At its outer end each brush half runs in the side frame, on the journal of its drive pinion. Please design the bearing between journal and frame, which also has to limit the brush's end play.

Measure from the frame's inner face, outward positive. The frame is 3 mm thick, with a 20 mm hole whose collar ends at +8.5. The journal widens from 15.35 mm at −1 to 15.6 mm at +10.5, and the pinion's teeth begin at +10.8. The brush's end disc, 74 mm across, turns at −9.5. Two 2.9 x 9.5 mm tapping screws come through the frame from outside, at 33 mm radius, 13° to each side of a line through the axis.

Load is 27 N in normal running and 102 N if the brush jams; speed is 120 rpm. Pool water and fine grit get in, and nobody will grease it. 40,000 a year, two per machine.

Slow, wet and ungreased suits a plain plastic bearing. HDPE slides well in water and is cheap to mould. The bearing length is 11.5 mm: 102 / (15.7 x 11.5) = 0.6 MPa in a jam, and about a quarter of that in running.

The bore widens from 15.7 to 15.9 mm, as the journal does, so the clearance stays near 0.33 mm along its length and the core pin still draws. Outside, the barrel is 19.7 mm at the frame's face and slips into the 20 mm hole.

Both ends act as thrust faces. The barrel stops 0.3 mm short of the pinion's teeth. At the inner end a 2 mm plate, 43 mm across, stands 0.4 mm from the brush disc.

The plate runs out to two bosses that reach back to the frame and take the screws, with about 6.5 mm of thread in each. They hold the bearing and keep it from turning.

CAD program (build123d, mm):

```python
"""Brush bearing."""

import functools
import math
from build123d import *

DRAFT = 1
FINE_DRAFT = 0.6
SMALL_SCREW = dict(d=2.9, length=9.5, head=5.5, pilot=2.3, clear=3.2, boss=6.4)
PINION_HUB = 15.6
GEAR_X = 176.3
FRAME_X = 165.5
BEARING_SCREW_R = 33
BEARING_SCREW_SPREAD = 13
BRUSH_OUT_X = 156
BRUSH_SEAT = 20
UP = (Align.CENTER, Align.CENTER, Align.MIN)


def tan(degrees):
    return math.tan(math.radians(degrees))


def polar(radius, degrees, about=(0, 0)):
    return about[0] + radius * math.cos(math.radians(degrees)), about[1] + radius * math.sin(math.radians(degrees))


def post(at, tip, root, d, draft=DRAFT):
    """A drafted boss or core pin along Z, d across at its tip."""
    wide = d + 2 * abs(tip - root) * tan(draft)
    low, high = (d, wide) if tip < root else (wide, d)
    with BuildPart() as feature:
        with Locations((*at, min(tip, root))):
            Cone(low / 2, high / 2, abs(tip - root), align=UP)
    return feature.solid()


def pilot(at, mouth, floor, screw):
    """The drafted hole that a screw for plastics cuts its thread in."""
    return post(at, floor, mouth, screw["pilot"] - 2 * abs(floor - mouth) * tan(FINE_DRAFT), FINE_DRAFT)


def turned(profile):
    """A ring or disc about Z from its (radius, z) section."""
    with BuildPart() as feature:
        with BuildSketch(Plane.XZ):
            Polygon(*profile, align=None)
        revolve(axis=Axis.Z)
    return feature.solid()


@functools.cache
def make_brush_bearing():
    """Plain bearing and thrust plate inside each side frame; Z = 0 is the frame's inner face, Z pointing outward."""
    plate, end = BRUSH_OUT_X + 0.4 - FRAME_X, GEAR_X - 0.3 - FRAME_X
    screws = [polar(BEARING_SCREW_R, way * BEARING_SCREW_SPREAD) for way in (1, -1)]
    with BuildPart() as bearing:
        with BuildSketch(Plane.XY.offset(plate)):
            Polygon((0, -17), screws[1], screws[0], (0, 17), align=None)
            offset(amount=SMALL_SCREW["boss"] / 2 + 0.6)
            Circle(21.5)
            Circle(10, mode=Mode.SUBTRACT)
        extrude(amount=2)
        add(turned([(8.9, plate), (11.7, plate), (11.7, plate + 2), (11.4, 0), (BRUSH_SEAT / 2 - 0.15, 0), (BRUSH_SEAT / 2 - 0.27, end),
                    (PINION_HUB / 2 + 0.16, end), (PINION_HUB / 2 + 0.04, -1), (8.7, -1.7)]))
        with Locations(*screws):
            add(post((0, 0), 0, plate + 1, SMALL_SCREW["boss"]))
            add(pilot((0, 0), 0, plate + 1.5, SMALL_SCREW), mode=Mode.SUBTRACT)
    return bearing.part


result = make_brush_bearing()
```
